Seen from behind, this plate holds the right end of a laboratory chiller's condenser, carries its share of coil, fan and tank tray (about 30 N), and stops air from slipping past the fins. In mm out from the fins' end, back from the coil's front plane and up from the deck, 20 copper tubes of 9.53 pass through it and are expanded to 9.8: ten at 13 back, from 21.5 to 291.5 up, and ten at 39 back, from 36.5 to 306.5 up, every 30. The deck has M5 threads at 12.9 out, 63 and 89 back; a fan baffle 103 back brings M5 screws at 9.4 out, 54 and 289 up, and bends forward into a roof at 315.5 up; a filter slides across 0.3 in front, and the cabinet wall is 56.5 out. The air is warm and sometimes damp, and 2,000 a year are required.

One bent sheet can hold the tubes, stand on the deck and close the gap to the cabinet wall. It is 1.21 mm galvanised steel, cut with all its holes and then bent; the zinc is enough inside the cabinet.

The web lies against the fins. Its 20 holes are 9.8 mm, so the tubes pass loosely and grip the plate once they are expanded, which also joins it to the coil without screws.

At the front a flange turns outward for 54 mm and ends 2.6 mm short of the cabinet wall, so little air can bypass the fins. It also gives the filter a flat face to slide past. At the rear a 17 mm flange takes the fan baffle, with two M5 clinch nuts because the sheet is too thin to tap. Its top corner is cut away for the bend between baffle and roof.

A foot 44 mm long turns outward on the deck, where both its screws can be reached from above until the roof goes on.

CAD program (OpenSCAD, mm):

```openscad
// Right end plate, placed as in the cabinet: x runs out from the cabinet's middle,
// y forward from the rear panel's outer face, z up from the floor.
// The fins' end is at x = 123.075, the coil's front plane at y = 603, the deck at z = 73.42.

$fn = 96;
eps = 0.01;

T = 1.21;  // 18 gauge, bent to an inner radius of one thickness
BASE_T = 3.42;  // 10 gauge
WIDTH = 368;
SCREW_HOLE = 5.5;
CLINCH_HOLE = 6.4;  // for M5 self-clinching nuts
CASTOR_H = 70;
DECK = CASTOR_H + BASE_T;
FIN_T = 0.15;
FIN_PITCH = 2;
FIN_COUNT = 136;
TUBE_PITCH = 30;
PASSES = 10;
ROW_PITCH = TUBE_PITCH * cos(30);
FIN_X = ((FIN_COUNT - 1) * FIN_PITCH + FIN_T) / 2;
FIN_W = 2 * ROW_PITCH;
FIN_H = PASSES * TUBE_PITCH;
FIN_HOLES = [for (i = [0 : 2 * PASSES - 1])
    [ROW_PITCH * (0.5 + i % 2), FIN_H - TUBE_PITCH * (0.25 + i / 2)]];
COLLAR_D = 9.8;
COIL_X = -12;  // set aside for torch room
COIL_FRONT = 603;
COIL_BACK = 500;
COIL_Z = DECK + 14;  // above the castors' nuts
SHROUD_X = 152;
ROOF = COIL_Z + FIN_H + 1.5;
FILTER_X = 177;
TUBES = [for (p = FIN_HOLES) [COIL_FRONT - FIN_W + p[0], COIL_Z + p[1]]];
FAN_Z = COIL_Z + FIN_H / 2;

FOOT_SCREWS = [for (y = [514, 540]) [COIL_X + 148, y, DECK]];
SHROUD_SCREWS = [for (z = [-110, 125]) [COIL_X + 144.5, COIL_BACK, FAN_Z + z]];

web = COIL_X + FIN_X;
flange = COIL_X + SHROUD_X;

// Section of a bent sheet, with its outer corner at the origin and legs along x and y.
module bend(a, b) {
    steps = 24;
    polygon([
        [a, 0], [a, T],
        for (i = [0 : steps]) let (w = 270 - 90 * i / steps)
            [2 * T + T * cos(w), 2 * T + T * sin(w)],
        [T, b], [0, b],
        for (i = [0 : steps]) let (w = 180 + 90 * i / steps)
            [2 * T + 2 * T * cos(w), 2 * T + 2 * T * sin(w)]
    ]);
}

module channel() {
    depth = COIL_FRONT - COIL_BACK;
    translate([web, COIL_BACK, DECK + 3])
        linear_extrude(ROOF - DECK - 3) {
            bend(flange - web, depth / 2 + 1);
            translate([0, depth]) mirror([0, 1]) bend(FILTER_X - web, depth / 2 + 1);
        }
}

module foot() {
    translate([web, COIL_BACK + 50, DECK])
        rotate([90, 0, 0])
            linear_extrude(44) bend(flange + 4 - web, 10);
}

module hole(d, reach = 4) {
    cylinder(d = d, h = 2 * reach, center = true);
}

difference() {
    union() {
        channel();
        foot();
    }

    // clears the shroud's bend
    translate([-WIDTH / 2, COIL_BACK - 6, ROOF - 3]) cube([WIDTH, 12, 3 + eps]);

    for (p = TUBES)
        translate([web, p[0], p[1]]) rotate([0, 90, 0]) hole(COLLAR_D);

    for (p = FOOT_SCREWS)
        translate(p) hole(SCREW_HOLE);

    for (p = SHROUD_SCREWS)
        translate(p) rotate([90, 0, 0]) hole(CLINCH_HOLE);
}
```
